Under the silicone skin of a prosthetic hand, the back of the palm needs a hard shape that keeps the skin off the mechanism. Measure x from the wrist's axis to the fingers, z toward the thumb, and heights from the back face of the metal plate inside.

- Plate: M2 threads at x = 34, z = -26 and x = 76, z = 21, in its back face. Past x = 62 a land stands 2 mm above that face, with a 7.4 mm well down to it round the second thread.
- Motor: 36 mm across, centred at x = 46, z = 2, standing 18.5 mm high. A 2 mm hexagon key must reach its centre from outside.
- Skin: its inside stands about 25 mm high at x = 48 and 16 mm at x = 80. It is about 85 mm wide at x = 48.
- A palm-side cover meets this one at the plate's back face.
- Wrist and knuckles need the ends open, before x = 19 and past x = 80.
- Loads: handling, and the stretched skin.
- Five a year.

The outside simply follows the inside of the skin, so the hand keeps its form when someone presses on it. That is a free-form surface wanted five times a year: a resin print.

The wall is 1.5 mm. The cover runs from x = 19 to 80 and is open at both ends, for the wrist's drive and for the fingers. Its lower edge stops 0.1 mm above the plate's back face, so the two covers can close without forcing each other.

Two M2 screws hold it. The plate lies far below the surface, so a 6.8 mm boss runs down to each thread. In it a 4.4 mm well takes the screw's head, over a 1.5 mm floor with a 2.4 mm hole. The screw can then be short, and its head lies out of the skin's way.

A 4 mm hole stands over the motor's centre for the key. It is the only opening in the surface apart from the two wells.

CAD program (FreeCAD, mm):

```python
"""Back cover. The hard shell under the skin: back (1) or palm (-1).

Y points out of the back of the hand; the plate's back face lies at y = -1, so a height in the brief is y + 1.
"""

import math
import FreeCAD as App
import Part
from FreeCAD import Vector

PLAY = 0.1
CLEAR = {2: 2.4, 2.5: 2.9, 3: 3.4, 4: 4.5}
CAP_HEAD = {2: 3.8, 2.5: 4.5, 3: 5.5, 4: 7, 8: 13}
RELEASE_D = 4
CHASSIS_Z = (1, 4)
DISC_AT = (46, 2)
BACK_SCREWS = [(34, -26), (76, 21)]
SKIN = 1.5
COVER_WALL = 1.5
COVER_X = (19, 80)
CUFF_SEAM = 22
CUFF_LAP = 8
FINGER_SEAM = 97
PALM_ROWS = [(CUFF_SEAM, -22.5, 23.5, -36, 37, 3), (34, -22.5, 25, -40.5, 43, 4), (48, -22, 25.5, -41, 47, 4.5), (64, -22, 24, -40, 48, 4.5),
             (80, -21.5, 17, -39, 46.5, 4.5), (89, -21.2, 12.5, -38.7, 44.5, 4.5), (FINGER_SEAM, -20.8, 8, -38.2, 42, 4.5)]
LINING_ROWS = [(CUFF_SEAM - CUFF_LAP, -21.2, 21.7, -31.2, 32.6, 2.8), (CUFF_SEAM, -21.2, 22.2, -34.7, 35.7, 3), (27, -22.3, 24, -38.2, 39.8, 3.5),  # the skin is thicker at the lap
               *PALM_ROWS[1:-2], *((x, y0, y1 - 1, *rest) for x, y0, y1, *rest in PALM_ROWS[-2:])]  # and over the knuckles


def rods(places, d, y0, y1):
    """Cylinders along Y, from y0 to y1 above their places."""
    return Part.makeCompound([Part.makeCylinder(d / 2, y1 - y0, p + Vector(0, y0, 0), Vector(0, 1, 0)) for p in places])


def screw_wells(cover, seats, d, within, floor=1.5):
    """Bosses from a cover down to its seats on the metal, each with a well for the screw's head."""
    cover = cover.fuse(rods(seats, CAP_HEAD[d] + 3, 0, 40).common(within))
    cover = cover.cut(rods(seats, CAP_HEAD[d] + 0.6, floor, 45))
    return cover.cut(rods(seats, CLEAR[d], -1, floor))


def section(x, y0, y1, z0, z1, n):
    """An outline across X; n = 2 is an ellipse, 5 nearly square."""
    power = lambda v: math.copysign(abs(round(v, 9)) ** (2 / n), v)
    fine = [Vector(x, (y0 + y1 - (y1 - y0) * power(math.cos(t))) / 2, (z0 + z1 - (z1 - z0) * power(math.sin(t))) / 2)
            for t in (k * math.pi / 120 for k in range(241))]
    run = [0.0]
    for a, b in zip(fine, fine[1:]):
        run.append(run[-1] + (b - a).Length)
    points = []
    for k in range(24):
        s = run[-1] * k / 24
        i = sum(r <= s for r in run) - 1
        points.append(fine[i] + (fine[i + 1] - fine[i]) * ((s - run[i]) / (run[i + 1] - run[i])))
    curve = Part.BSplineCurve()
    curve.interpolate(Points=points, PeriodicFlag=True, Parameters=[float(k) for k in range(25)])
    return Part.Wire([curve.toShape()])


def even(rows, count):
    """Rows at even steps, on curves that pass through the given ones and never overshoot them."""
    steps = [math.hypot(b[0] - a[0], max(abs(v - u) for u, v in zip(a[1:5], b[1:5]))) for a, b in zip(rows, rows[1:])]
    rates = [[(v - u) / h for u, v in zip(a, b)] for a, b, h in zip(rows, rows[1:], steps)]
    slopes = [rates[0], *([2 * p * q / (p + q) if p * q > 0 else 0 for p, q in zip(a, b)] for a, b in zip(rates, rates[1:])), rates[-1]]
    out = []
    for i in range(count):
        s, k = i * sum(steps) / (count - 1), 0
        while k < len(steps) - 1 and s > steps[k]:
            s, k = s - steps[k], k + 1
        t, h = s / steps[k], steps[k]
        out.append([(1 + 2 * t) * (1 - t) ** 2 * a + t * (1 - t) ** 2 * h * p + t * t * (3 - 2 * t) * b + t * t * (t - 1) * h * q
                    for a, b, p, q in zip(rows[k], rows[k + 1], slopes[k], slopes[k + 1])])
    return out


def body(rows, wall, count=24):
    """The room inside a smooth solid through rows, with wall around it; it runs out past the open ends."""
    near = [(rows[max(k - 1, 0)], rows[min(k + 1, len(rows) - 1)]) for k in range(len(rows))]
    rows = [(r[0], *(r[i] + wall * math.hypot(1, (b[i] - a[i]) / (b[0] - a[0])) * (1 if i % 2 else -1) for i in range(1, 5)), r[5])
            for r, (a, b) in zip(rows, near)]
    rows[0] = (rows[0][0] - wall / 3, *rows[0][1:])
    rows[-1] = (rows[-1][0] + wall / 3, *rows[-1][1:])
    wires = [section(*row) for row in even(rows, count)]
    return Part.makeLoft(wires, True, False, False, 8)


BACK_SEATS = [Vector(x, -CHASSIS_Z[0], z) for x, z in BACK_SCREWS]

cover = body(LINING_ROWS, SKIN).cut(body(LINING_ROWS, SKIN + COVER_WALL))
y0 = PLAY - CHASSIS_Z[0]
cover = cover.common(Part.makeBox(COVER_X[1] - COVER_X[0], 40 - y0, 120, Vector(COVER_X[0], y0, -60)))
cover = cover.cut(rods([Vector(DISC_AT[0], 0, DISC_AT[1])], RELEASE_D, 0, 40))  # for the release key
cover = screw_wells(cover, BACK_SEATS, 2, body(LINING_ROWS, SKIN + COVER_WALL / 2))

result = cover
Part.show(result)
```
